The cover closes a greased chain case on a crawler's right side, in the 10 mm between case and track frame; 100 are needed a year. From the drive shaft's axis, with x toward the axle and angles anticlockwise from outside, it holds a 19 × 30 × 5 mm lip seal at x = 0 and the axle's 15 × 32 × 9 mm bearing at x = 161.65, which must stand 2 mm proud to centre a 54 mm ring, sealed to the cover and held by three M3 screws on a 45 mm circle at 56, 176 and 296 degrees. The case has M3 threads at (166.65, ±30.5), (111, ±30.8) and (55, ±35), 4 mm dowels at (25, ±39) and a sealing cord 33.8 mm round the shaft and 24.8 mm round the axle, three M4 screws pass to the frame 39 mm from the shaft at 80, 180 and 280 degrees, and the bearing takes 330 N from the chain.

Both faces seal and both seats must lie true to the dowels, so I mill the cover from 12 mm of 6061, from both sides, down to 10 mm, and powder coat it. The seats, holes, threads and groove, and the faces where case, ring and frame lie, are masked: a coat of 0.06 mm would leave the 4.02 mm dowel holes at 3.9 mm and keep the bearing out of its seat. Its outline follows radii of 47 and 29 mm, which cover the cord, with two small ears for the screws beyond the axle.

The bearing's seat is 7 mm deep. That leaves the 2 mm that centre the ring, and a 3 mm lip behind; 330 N on 32 × 7 mm is only 1.5 MPa. A groove 2 mm wide and 1.1 mm deep round the seat takes the ring's O-ring. The lip seal sits 5.5 mm deep against its own lip.

Dowel holes are 4.02 mm, since the pins stand tight in the case. The M3 heads are sunk 3.2 mm, clear of the frame. The outer face also has a 1.5 mm recess.

CAD program (CadQuery, mm):

```python
"""Right transfer cover."""

import math
import cadquery as cq

RIGHT = -1
PITCH = {2: 0.4, 2.5: 0.45, 3: 0.5, 4: 0.7, 5: 0.8, 6: 1.0, 8: 1.25}  # ISO metric coarse
CLEAR = {2: 2.4, 2.5: 2.9, 3: 3.4, 4: 4.5, 5: 5.5, 6: 6.6, 8: 9.0}  # ISO 273 medium
FINE_CORDS = {1.5: (2, 1.1), 1: (1.5, 0.75)}  # width and depth of the grooves for thinner cord
SLIP_HOLE = {3: 3.02, 4: 4.02, 8: 8.05}  # a bought pin stands tight in one piece; the piece that comes off it has these holes
AXLE_Z, AXLE_STEP = 156, 140
AXLES = (-AXLE_STEP, 0, AXLE_STEP)
TRANSFER_P = 8
TRANSFER_TEETH = (14, 21)
TRANSFER_PITCHES = 58
SPANS = TRANSFER_PITCHES - sum(TRANSFER_TEETH) / 2
CASE_L = TRANSFER_P / 4 * (SPANS + math.sqrt(SPANS**2 - 2 * ((TRANSFER_TEETH[1] - TRANSFER_TEETH[0]) / math.pi) ** 2)) - 0.1
CHAIN_P = 15.875
SPROCKET_TEETH = 17
PAD_TOP = 24
DRIVE_Z = PAD_TOP + CHAIN_P / 2 / math.tan(math.pi / SPROCKET_TEETH)
DRIVE = (AXLES[0] - math.sqrt(CASE_L**2 - (AXLE_Z - DRIVE_Z) ** 2), DRIVE_Z)
FRAME_Y = 132
CASE_Y = (102, 122)
CASE_RADII = (29, 47)
RING_PCD = 45
EAR_R = 4.5
RING_PILOT = 2


def polar(r, angle, at=(0, 0)):
    return (at[0] + r * math.cos(math.radians(angle)), at[1] + r * math.sin(math.radians(angle)))


def heading(a, b):
    return math.degrees(math.atan2(b[1] - a[1], b[0] - a[0]))


REAR_AXLE = (AXLES[0], AXLE_Z)
CASE_ANGLE = heading(DRIVE, REAR_AXLE)
CASE_BOLTS = [polar(39, a) for a in (80, 180, 280)]  # in the transfer case's frame: x from the drive shaft to the axle
CASE_EARS = [(CASE_L + 5, k * 30.5) for k in (1, -1)]
CASE_SCREWS = CASE_EARS + [(x, k * y) for x, y in ((111, 30.8), (55, 35)) for k in (1, -1)]
CASE_DOWELS = [(25, k * 39) for k in (1, -1)]


def case_shape(radii, height):
    """A band drawn tight round the drive shaft's and the axle's circles."""
    small, large = radii
    a = math.degrees(math.acos((large - small) / CASE_L))
    return (
        cq.Workplane("XY")
        .moveTo(*polar(large, a))
        .threePointArc((-large, 0), polar(large, -a))
        .lineTo(*polar(small, -a, (CASE_L, 0)))
        .threePointArc((CASE_L + small, 0), polar(small, a, (CASE_L, 0)))
        .close()
        .extrude(height)
    )


def eared_case(height):
    body = case_shape(CASE_RADII, height)
    for x, y in CASE_EARS:
        ear = cq.Workplane(cq.Plane((x, y, 0), (0, -y, 0), (0, 0, 1))).circle(EAR_R).extrude(height)
        body = body.union(ear)

    def beside_ear(edge):
        c = edge.Center()
        return min(abs(math.dist((c.x, c.y), ear) - EAR_R) for ear in CASE_EARS) < 0.01 and abs(c.y) < CASE_EARS[0][1] - 0.1

    return body.edges("|Z").filter(beside_ear).fillet(4.5)


RING_SCREWS, SHAFT_SEAL_DEPTH = [polar(RING_PCD / 2, a) for a in (90, 210, 330)], 5.5


def ring_screws(s):
    """The bearing ring's screws in the transfer cover's frame."""
    return [polar(RING_PCD / 2, -s * (heading((0, 0), p) - CASE_ANGLE), (CASE_L, 0)) for p in RING_SCREWS]


def make_right_transfer_cover():
    t = FRAME_Y - CASE_Y[1]
    top = cq.Workplane("XY", origin=(0, 0, t))
    groove_w, groove_d = FINE_CORDS[1.5]
    recess = (
        cq.Workplane("XY", origin=(0, 0, t - 1.5))
        .polyline([(46, -31), (131, -21), (131, 21), (46, 31)])
        .close()
        .extrude(1.5)
        .edges("|Z")
        .fillet(4.5)
    )
    part = (
        eared_case(t)
        .copyWorkplane(top)
        .pushPoints([(CASE_L, 0)])
        .cboreHole(27, 32, 9 - RING_PILOT)  # 6002 seat
        .pushPoints([(0, 0)])
        .cboreHole(24, 30, SHAFT_SEAL_DEPTH)  # lip seal
        # The chamfer on the mouth of a seat.
        .faces(">Z")
        .edges("%CIRCLE")
        .filter(lambda e: e.IsClosed())
        .chamfer(0.5)
        .cut(recess)
    )
    return (
        part.copyWorkplane(top)
        # The groove of a face seal
        .pushPoints([(CASE_L, 0)])
        .circle(18.25 + groove_w / 2)
        .circle(18.25 - groove_w / 2)
        .cutBlind(-groove_d)
        .pushPoints(CASE_DOWELS)
        .hole(SLIP_HOLE[4])
        .pushPoints(CASE_BOLTS)
        .hole(CLEAR[4])
        .pushPoints(CASE_SCREWS)
        .cboreHole(CLEAR[3], 6, 3.2)
        # Blind threads, drilled three pitches deeper.
        .pushPoints(ring_screws(RIGHT))
        .cboreHole(3 - PITCH[3], 3, 6.5, depth=6.5 + 3 * PITCH[3])
    )


result = make_right_transfer_cover()
```
